- The outer skin of a bench instrument's right side. It keeps out dust and hands, and carries nothing but a push of the hand.
- Datum: the table, under the middle of the instrument; x right, y to the rear, z up.
- It continues its neighbours' surface: furthest out at x = 355, z = 365, with a radius of 2100 mm in height and 6000 mm in plan, and a 130 mm corner at the front.
- Edges: the front cover meets it in that corner, where x + y = 30. Higher up a grey corner piece begins: its edge rises from y = -284, z = 276 through y = -235, z = 307 and y = -199, z = 353 to y = -165, z = 403. The top neighbour is at z = 405 as far as y = 71, then steps up to 461 by y = 131. The rear is at y = 320.
- A carrying bar lies from x = 317.5 outward, z = 32 to 44. It is unscrewed, together with its handle, before this cover comes off.
- It must come off straight to the right. Holding brackets are bonded inside.
- Tooling money is short; 120 a year.

This is a shallow shell about 600 mm long and 420 mm high. At 120 a year an injection mould that size doesn't pay, so it is ABS sheet formed over one tool, then trimmed and painted. The skin is 4 mm thick.

Everything is drawn and trimmed along x, the way it also comes off. The bulge and the front corner fall away from that direction, so nothing hooks on the tool.

Below z = 80 the skin turns inward and ends at z = 38. At z = 44 it stands at about x = 310, which clears the carrying bar by 8 mm. Carried straight down, it would run into the bar. The hem still hangs 6 mm lower than the bar's top, so bar and handle must be off before the cover is drawn to the right.

The top edge lies at z = 403 and steps up to 458 between y = 72 and 131, with radii of 40 and 15 mm that a router follows easily. It keeps a gap of 2 to 3 mm to its neighbours. The whole top edge has a 2.5 mm bevel.

There are no holes: brackets inside do the holding.

The part in CadQuery (millimetres):

```python
"""Right cover, as it lies on its tool: same origin as the instrument, but x to the rear, y up and z to the right. All before the last line is in the instrument's axes."""

import math
import cadquery as cq

EAST = (1, 0, 0)
WEST = (-1, 0, 0)
SOUTH = (0, -1, 0)


def block(x0, x1, y0, y1, z0, z1):
    return cq.Workplane(origin=(x0, y0, z0)).box(x1 - x0, y1 - y0, z1 - z0, centered=False)


WALL, SEAM = 4, 2  # formed covers, and the gap between two
RIM_BEVEL = 2.5  # along the top edges of the two lower covers
FRONT, REAR, RIGHT, HEIGHT = -320, 320, 355, 700
DOCK = -355
CORNER = 130  # plan radius of the front right corner
CORNER_X, CORNER_Y = RIGHT - CORNER, FRONT + CORNER
CORNER_SEAM = 30  # x + y along the upright seam in that corner
SIDE_BOW = 6000  # plan radius of the right side
BELLY_Z, BELLY_R = 365, 2100  # front and side bulge furthest here
KNEE_Z, HEM_Z = 80, 38  # the covers turn inward between these
TUCK_Z, TUCK_FRONT, TUCK_RIGHT, TUCK_CORNER = 28, -290, 298, 88  # where that turn would end, just under the hem
CROWN_R, CROWN_X, CROWN_Y, CROWN_Z, BROW_R = 2400, -90, -50, 702, 30  # the domed top and its edge
MAIN_SEAM_Z, SILL_Z = 403, 460
HUMP_Y = -84
STEP_Y = (72, 131)  # the right cover steps up between these
SHIELD_TIP_Z = 274
GREY_SIDE = [(-284, SHIELD_TIP_Z), (-262, 281), (-234, 306), (-197, 352), (-162, 405), (-134, 460), (-107, 541), (-88, 625), (HUMP_Y, 665), (HUMP_Y, 710)]  # y, z


def inset(z):
    """How far front and side stand back from the belly at height z."""
    return BELLY_R - math.sqrt(BELLY_R**2 - (z - BELLY_Z) ** 2)


def side_x(y, z):
    return RIGHT - inset(z) - SIDE_BOW + math.sqrt(SIDE_BOW**2 - max(y - CORNER_Y, 0) ** 2)


def levels(w):
    """Front, right, corner radius, bow and height of the tuck and of the knee, w under the surface."""
    knee = KNEE_Z + 0.33 * w
    back = w + inset(knee)
    return (TUCK_FRONT + 1.02 * w, TUCK_RIGHT - 1.25 * w, TUCK_CORNER - w, (8 + 0.8 * w) * SIDE_BOW, TUCK_Z), (FRONT + back, RIGHT - back, CORNER - back, SIDE_BOW - back, knee)


def plan(front, right, corner, bow, z):
    turn = math.asin((REAR + 60 - front - corner) / bow)
    side = [(right - bow * (1 - math.cos(a)), front + corner + bow * math.sin(a)) for a in (0, turn / 2, turn)]
    bend = corner * (1 - math.sqrt(0.5))
    return (
        cq.Workplane("XY", origin=(0, 0, z))
        .moveTo(*side[2])
        .lineTo(DOCK - 40, side[2][1])
        .lineTo(DOCK - 40, front)
        .lineTo(right - corner, front)
        .threePointArc((right - bend, front + bend), side[0])
        .threePointArc(side[1], side[2])
        .close()
        .val()
    )


def dome(w):
    """The bulging body with its domed top, w under the surface."""
    tuck, knee = levels(w)
    r, low, high = CORNER - w, knee[4], HEIGHT + 20

    def section(x_dir, normal):
        return (
            cq.Workplane(cq.Plane(origin=(CORNER_X, CORNER_Y, 0), xDir=x_dir, normal=normal))
            .moveTo(r - inset(low), low)
            .threePointArc((r, BELLY_Z), (r - inset(high), high))
            .lineTo(0, high)
            .lineTo(0, low)
            .close()
        )

    crown = (
        cq.Workplane()
        .sphere(CROWN_R - w)
        .rotate((0, 0, 0), (0, 1, 0), 90)
        .translate((CROWN_X, CROWN_Y, CROWN_Z - CROWN_R))
    )
    body = (
        section(SOUTH, WEST).extrude(CORNER_X - DOCK + 40)
        .union(section(SOUTH, WEST).revolve(90, (0, 0), (0, 1)))
        .union(section(EAST, SOUTH).revolve(6, (CORNER - SIDE_BOW, 0), (CORNER - SIDE_BOW, 1)))
        .union(block(DOCK - 40, CORNER_X, CORNER_Y, REAR + 90, low, high))
        .union(cq.Workplane(obj=cq.Solid.makeLoft([plan(*tuck), plan(*knee)], True)))
        .cut(block(DOCK - 100, RIGHT + 100, REAR + 30, REAR + 200, 0, HEIGHT + 100))
        .intersect(crown)
    )
    return (
        body.faces("%SPHERE")
        .edges()
        .filter(lambda e: e.Center().x > DOCK - 30 and e.Center().y < REAR + 20)
        .fillet(BROW_R - w)
    )


def corner_seam():
    """Where the covers' inner faces meet the corner's seam, from under the hem to over the shield's tip."""
    found = []
    for front, right, r, _, z in [*levels(WALL), *((FRONT + WALL + inset(z), RIGHT - WALL - inset(z), CORNER - WALL - inset(z), 0, z) for z in (190, 300))]:
        cx, cy = right - r, front + r
        off = (CORNER_SEAM - cx - cy) / 2
        out = math.sqrt(r * r / 2 - off * off)
        found.append((cx + off + out, cy + off - out, z))
    return found


def lower_trim(seam, rest):
    return cq.Face.makeFromWires(
        cq.Workplane()
        .moveTo(*seam[0])
        .lineTo(*seam[1])
        .threePointArc(seam[2], seam[3])
        .lineTo(seam[3][0], HEIGHT)
        .lineTo(rest, HEIGHT)
        .lineTo(rest, TUCK_Z)
        .close()
        .val()
    )


def beyond(curve, far):
    """All that lies between a curve and the upright line at far."""
    return cq.Face.makeFromWires(
        cq.Workplane()
        .spline(curve)
        .lineTo(far, curve[-1][1])
        .lineTo(far, curve[0][1])
        .close()
        .val()
    )


def right_trim():
    outline = cq.Face.makeFromWires(
        cq.Workplane()
        .polyline([
            (FRONT, HEM_Z), (REAR, HEM_Z), (REAR, SILL_Z - SEAM),
            (STEP_Y[1], SILL_Z - SEAM), (STEP_Y[0], MAIN_SEAM_Z), (FRONT, MAIN_SEAM_Z),
        ])
        .close()
        .val()
    )
    for y, z, r in [(STEP_Y[1], SILL_Z - SEAM, 15), (STEP_Y[0], MAIN_SEAM_Z, 40)]:
        corner = cq.selectors.NearestToPointSelector((y, z, 0)).filter(outline.Vertices())
        outline = outline.fillet2D(r, corner)
    lower = lower_trim([(y + SEAM / 4, z) for _, y, z in corner_seam()], REAR + 30)
    return outline.intersect(lower).clean().cut(beyond(GREY_SIDE, FRONT - 30)).clean().Faces()[0]


near = 240
far = 400
trim = right_trim().moved(cq.Location(cq.Plane.named("YZ", (near, 0, 0))))


def bevelled(x, y, z):
    return z > MAIN_SEAM_Z - 1 and abs(x - side_x(y, z)) < 0.05


shell = (
    cq.Workplane(obj=cq.Solid.extrudeLinear(trim, cq.Vector(far - near, 0, 0)))
    .intersect(dome(0))
    .cut(dome(WALL))
)
rim = [e for e in shell.val().Edges() if bevelled(*e.positionAt(0.5).toTuple())]
shell = shell.newObject(rim).chamfer(RIM_BEVEL)

result = shell.rotate((0, 0, 0), (1, 1, 1), -120)
```
